This is the body of a reusable one-litre laboratory bottle, closed by a screw cap and fitted with a pouring ring. Depths are measured down from the rim.

- Hold 1000 mL with 100 mL spare. Show 100 to 900 mL in 100 mL steps at least 12 mm apart.
- Neck: GL45 thread, 45 x 4 mm, from 5 to 23.5 mm down; nothing wider than 45.5 mm down to 24 mm; bore 30 mm.
- The cap's plug lip, 30.4 mm across, bears 1.8 mm down. Its seat, 33.8 to 35.8 mm across, lands on the rim.
- The ring has a 37.9 mm bore and a bead 37.35 mm across, 1.95 mm down, with its upper flank at 30° to the axis. Its hood rests on a 1 mm round at the rim's outer edge.
- At most 250 mm high, 115 mm wide and 630 g; steady on a 10° slope.
- Bear 3 N m from the cap, steam at 121 °C, bleach, and a sudden 80 K change.
- 200,000 a year, without hand finishing.

The 80 K change picks the material. Borosilicate 3.3 sees at most 64,000 × 3.3e-6 × 80 / 0.8 = 21 MPa, about a third of the stress in soda-lime glass. Blowing in a split mould with a neck ring forms body, thread and groove without handwork.

The body is 101 mm across with a 3.5 mm wall, so 100 mL is 14.4 mm of height. A wall 1 mm thicker would add about 127 g and break the mass limit. The nine lines are fired enamel on the straight wall, placed by inside volume, so nothing is cut into the glass.

The concave base stands on a flat ring 71 mm across its outer edge, which cannot rock on a sagging middle.

At the rim, a 38 mm lip holds the pouring ring 0.05 mm tight a side. Under it, a 30° slope leads into a shallow 37 mm groove with 1.5 mm corners. The mouth is rounded at 1.8 mm to lead the plug lip in, leaving a 1.2 mm flat for the seat.

The part in build123d (millimetres):

```python
"""Bottle, standing on z = 0 with z upward; the rim, from which the brief measures down, is at z = 225."""

from math import degrees, pi, radians, tan
from build123d import *

BODY_D, BOTTLE_H, HEEL_R = 101, 225, 15
SHOULDER_Z, SHOULDER_ANGLE, SHOULDER_R = 145.5, 32.5, 24
RIDGE_D, RIDGE_Z, RIDGE_W = 92, 154.5, 4.5
NECK_D, NECK_R = 44, 8
COLLAR_D, COLLAR_W, COLLAR_BLEND = 49, 5, 0.2
WALL, FLOOR, INNER_HEEL_R, INNER_NECK_R = 3.5, 4.5, 12, 20
PUNT_D, PUNT_H, FOOT_D = 36, 4, 62  # concave base inside the standing ring
BORE_D, NECK_CLEAR = 30, 24  # GL45: bore, and clear length from the rim to the collar
RIM_R, RIM_OUTER_R = 1.8, 1  # rounded, unground rim
THREAD_D = 45
THREAD_Z1 = 220
SEAT_D, SEAT_H, CATCH_ANGLE = 38, 1.6, 30  # lip that carries the pouring ring, and the slope under it
GROOVE_D, GROOVE_Z, GROOVE_R = 37, 220.8, 1.5  # shallow, rounded groove for the ring's bead
COLLAR_Z = BOTTLE_H - NECK_CLEAR - COLLAR_BLEND - COLLAR_W / 2
SEAT_Z, CATCH = BOTTLE_H - SEAT_H, tan(radians(CATCH_ANGLE))
MARKS_ML = range(100, 1000, 100)
MARK_END, MARK_ARC, MARK_W = 53.5, 24, 0.8
MARK_T = 0.2  # the lines stand proud, drawn thicker than the enamel's 0.02
SLOPE = tan(radians(SHOULDER_ANGLE))
INNER_DROP = WALL * tan(radians(SHOULDER_ANGLE / 2))  # keeps the wall even up the cone


def on_cone(z):
    """Point of the shoulder's outer cone."""
    return BODY_D / 2 - (z - SHOULDER_Z) * SLOPE, z


def cone_z(d):
    """Height at which that cone is d across."""
    return SHOULDER_Z + (BODY_D - d) / 2 / SLOPE


OUTSIDE = [
    (0, PUNT_H, 0), (PUNT_D / 2, PUNT_H, 30), (FOOT_D / 2, 0, 15), (BODY_D / 2, 0, HEEL_R),  # base
    (BODY_D / 2, SHOULDER_Z, SHOULDER_R),
    (*on_cone(RIDGE_Z - RIDGE_W / 2), 2), (RIDGE_D / 2, RIDGE_Z, 2), (*on_cone(RIDGE_Z + RIDGE_W / 2), 3),  # ridge
    (NECK_D / 2, cone_z(NECK_D), NECK_R),
    (NECK_D / 2, COLLAR_Z - COLLAR_W / 2, 1.5), (COLLAR_D / 2, COLLAR_Z - COLLAR_W / 5, 1.8),  # collar bead
    (COLLAR_D / 2, COLLAR_Z + COLLAR_W / 5, 1.8), (THREAD_D / 2, COLLAR_Z + COLLAR_W / 2, 1.5),
    (THREAD_D / 2, THREAD_Z1, 0),  # thread and its lead-in
    (GROOVE_D / 2, GROOVE_Z, GROOVE_R), (GROOVE_D / 2, SEAT_Z - (SEAT_D - GROOVE_D) / 2 / CATCH, GROOVE_R),  # groove
    (SEAT_D / 2, SEAT_Z, GROOVE_R), (SEAT_D / 2, BOTTLE_H, RIM_OUTER_R),  # lip
]
INNER_BASE = [(0, PUNT_H + FLOOR, 0), (PUNT_D / 2, PUNT_H + FLOOR, 30), (FOOT_D / 2, FLOOR, 15), (BODY_D / 2 - WALL, FLOOR, INNER_HEEL_R)]
INSIDE = [
    *INNER_BASE, (BODY_D / 2 - WALL, SHOULDER_Z - INNER_DROP, SHOULDER_R - WALL),
    (BORE_D / 2, cone_z(BORE_D + 2 * WALL) - INNER_DROP, INNER_NECK_R), (BORE_D / 2, BOTTLE_H, RIM_R),
]


def outline(points):
    """Face inside a half section with rounded corners."""
    with BuildSketch() as sketch:
        with BuildLine():
            FilletPolyline([p[:2] for p in points], radius=[p[2] for p in points], close=True)
        make_face()
    return sketch.sketch


def mark_heights():
    """Level of each graduation line, from the volume of the inside."""
    r = BODY_D / 2 - WALL
    with BuildPart() as water:
        with BuildSketch(Plane.XZ):
            add(outline([*INNER_BASE, (r, SHOULDER_Z, 0), (0, SHOULDER_Z, 0)]))
        revolve(axis=Axis.Z)
    return [round(SHOULDER_Z - (water.part.volume - 1000 * ml) / (pi * r**2), 1) for ml in MARKS_ML]


levels = mark_heights()
at_ends = Plane.XZ.rotated((0, 0, MARK_END - 90))
with BuildPart() as bottle:
    with BuildSketch(at_ends):
        add(outline(OUTSIDE + INSIDE[::-1]))
    revolve(axis=Axis.Z)
    # Graduation lines
    with BuildSketch(at_ends):
        with Locations([(BODY_D / 2, z) for z in levels]):
            Rectangle(2 * MARK_T, MARK_W)
    revolve(axis=-Axis.Z, revolution_arc=MARK_ARC)
    # Upright line that joins them
    with BuildSketch(at_ends.rotated((0, 0, -MARK_ARC))):
        with Locations((BODY_D / 2, (levels[0] + levels[-1]) / 2)):
            Rectangle(2 * MARK_T, levels[-1] - levels[0])
    revolve(axis=Axis.Z, revolution_arc=degrees(2 * MARK_W / BODY_D))

result = bottle.part
```
